- Brings dry air from the cord's plug into a motor spindle, and meters it.
- The plug has a rubber seal for a 2.4 mm tube. It slides on and off each time the cord is connected.
- The tube is moulded into the centre of a plastic insert 6 mm thick. From the insert's outer face it must reach 6.5 mm into the plug. The plastic can continue the air passage at the inner end.
- Three live contacts, 1.8 mm thick, pass through the insert at 3 mm radius. Their solder joints are at its inner face, and the tube's metal should stay away from them.
- Supply 2.5 to 3 bar. Together with the cord's hose, the tube should pass about 28 L/min and never more than 35.
- Coolant may reach it while unplugged.
- Quantity: 3,000 a year.

Drawn stainless 304 tube already has the size and smooth surface that the plug's seal needs, and it doesn't rust when coolant gets in. Only the ends and a groove are turned.

The 1.2 mm bore is the metering size. With the hose in series I estimate 28 L/min; this is to be tested with the customer's cord.

The tube is 11 mm long: 6.5 mm stands out for the plug and 4.5 mm is held in the plastic. It therefore ends 1.5 mm short of the insert's inner face, away from the solder joints.

Pulling the plug off drags on the tube. A groove 1 mm wide and 0.2 mm deep fills with plastic and locks it in place. It lies 1.5 mm from the inner end, well inside the moulding, and leaves 0.4 mm of the 0.6 mm wall.

The outer end has a 0.3 mm chamfer, so that it enters the rubber seal without cutting it.

The part in FreeCAD (millimetres):

```python
"""Air tube. It stands on its inner end; the insert's outer face is at z = 4.5."""

import FreeCAD as App
import Part
from FreeCAD import Vector

TUBE_D, TUBE_BORE, TUBE_L = 2.4, 1.2, 11  # with the cord's hose, its bore meters 28 L/min
TUBE_CHAMFER = 0.3
TUBE_GROOVE = (2, 1.5, 1)


def ring(outside, bore, z, width):
    base = Vector(0, 0, z)
    return Part.makeCylinder(outside / 2, width, base).cut(Part.makeCylinder(bore / 2, width, base))


def groove(shape, d, z, width):
    return shape.cut(ring(2 * TUBE_D, d, z, width))


tube = Part.makeCylinder(TUBE_D / 2, TUBE_L)
top_edge = [e for e in tube.Edges if abs(e.CenterOfMass.z - TUBE_L) < 1e-6]
tube = tube.makeChamfer(TUBE_CHAMFER, top_edge)
tube = tube.cut(Part.makeCylinder(TUBE_BORE / 2, TUBE_L))
tube = groove(tube, *TUBE_GROOVE)

result = tube
Part.show(result)
```
